This part encloses a 2 kW brushless motor that stands in the intake water of a rescue robot's jet pump. It holds the stator, joins the parts at both ends and carries the motor's heat into the sea water. Distances run aft from the front flange's face.

- Stator: 55.95 mm across, iron from 34 to 90 mm, windings 8 mm longer at each end.
- Front boss: 55.95 mm across, 24 mm long; its first 14 mm measure 56.25. O-ring at 17.5 to 20.2 mm.
- Aft plug: 53.95 mm across, from 102 mm; 54.25 from about 112 mm to its 64 mm collar at 122 mm. O-ring at 105 to 107.7 mm.
- M4 threads in both neighbours at 30, 150 and 270 degrees, at 8 and 115 mm.
- Torque 3.2 N·m peak, thrust about 220 N.
- Needed: 1,200 a year.

Heat has to cross the wall into moving sea water, so the can is 6061 aluminium, turned from tube and hard-anodised. Both bores are cut in one chucking, which keeps stator and bearings on one axis.

The stator is bonded into a 56 mm bore and stops against a step to 54 mm at 90 mm. At peak torque the bond carries 3.2 N·m / 28 mm = 114 N over 9,850 mm², about 0.01 MPa.

The O-rings must slide past the screw holes on their way in. Both mouths are therefore 0.5 mm wider in diameter there. That alone isn't enough: the 2 mm cord stands 0.4 mm out of its 1.6 mm groove and the gap in the mouth is 0.275 mm, so the rubber is still pressed 0.125 mm, and sharp hole edges could cut it. The inner edges of all six holes therefore have a smooth 0.5 mm radius. Even if the can slides on off centre, the cord can spring no more than its 0.4 mm into a hole, so it meets only the rounding.

The ends are 64 mm across, because the countersinks for the six M4 screws are about 2.7 mm deep. Between them the outside narrows to 61 mm, which leaves 2.5 mm of wall over the stator and more room for the water.

The part in FreeCAD (millimetres):

```python
"""Motor can."""

import math

import FreeCAD as App
import Part
from FreeCAD import Vector

SPIGOT_L = 14
CAN_SCREWS = (30, 150, 270)
CAN_D = 64
CAN_WAIST = 61
CAN_L = 122
STATOR_D = 56
CAN_AFT_BORE = 54
BOSS_L = 24
CAN_SCREW_ZS, CAN_SINK, SUNK_HEAD = (8, CAN_L - 7), 0.4, 9
CAN_RELIEF = 0.25
HOLE_EDGE_R = 0.5  # the O-rings slide over the screw holes' inner edges
NECK_L = 10
STACK = (34, 90)


def half_section(points):
    """The half section (radius, height) of a round piece, to be revolved about Z."""
    corners = [Vector(r, 0, z) for r, z in points]
    return Part.Face(Part.makePolygon(corners + corners[:1]))


CLEAR = {3: 3.4, 4: 4.5, 5: 5.5}


def turned(points):
    return half_section(points).revolve(Vector(0, 0, 0), Vector(0, 0, 1), 360)


def countersunk(size, mouth, through):
    r = CLEAR[size] / 2
    # the cone runs on 1 mm past the mouth, clear of the surface
    return turned([(0, 1), (0, -through), (r, -through), (r, r - mouth / 2), (mouth / 2 + 1, 1)])


def radial(angle, r, z):
    """A place on a cylinder, with its z pointing outward."""
    turn = App.Placement(Vector(0, 0, 0), App.Rotation(Vector(0, 0, 1), angle))
    return turn * App.Placement(Vector(r, 0, z), App.Rotation(Vector(0, 1, 0), 90))


CAN_OUTSIDE = [(CAN_D / 2 - 0.3, 0), (CAN_D / 2, 0.3), (CAN_D / 2, BOSS_L), (CAN_WAIST / 2, BOSS_L + 5), (CAN_WAIST / 2, CAN_L - 25),
               (CAN_D / 2, CAN_L - 20), (CAN_D / 2, CAN_L - 0.3), (CAN_D / 2 - 0.3, CAN_L)]
CAN_INSIDE = [(STATOR_D / 2 + 0.7, 0), (STATOR_D / 2 + CAN_RELIEF, 1.2), (STATOR_D / 2 + CAN_RELIEF, SPIGOT_L + 0.5), (STATOR_D / 2, SPIGOT_L + 1.5),
              (STATOR_D / 2, STACK[1]), (CAN_AFT_BORE / 2, STACK[1])]
CAN_MOUTH = [(CAN_AFT_BORE / 2, CAN_L - NECK_L - 1.5), (CAN_AFT_BORE / 2 + CAN_RELIEF, CAN_L - NECK_L - 0.5),
             (CAN_AFT_BORE / 2 + CAN_RELIEF, CAN_L - 1.2), (CAN_AFT_BORE / 2 + 0.7, CAN_L)]

can = turned(CAN_OUTSIDE + (CAN_INSIDE + CAN_MOUTH)[::-1])
screw = countersunk(4, SUNK_HEAD + 2 * CAN_SINK, 8)
can = can.cut([screw.transformed(radial(a, CAN_D / 2, z).toMatrix()) for a in CAN_SCREWS for z in CAN_SCREW_ZS])
hole_edges = [e for e in can.Edges
              if isinstance(e.Curve, Part.BSplineCurve) and math.hypot(e.CenterOfMass.x, e.CenterOfMass.y) < CAN_WAIST / 2]
can = can.makeFillet(HOLE_EDGE_R, hole_edges)

result = can
Part.show(result)
```
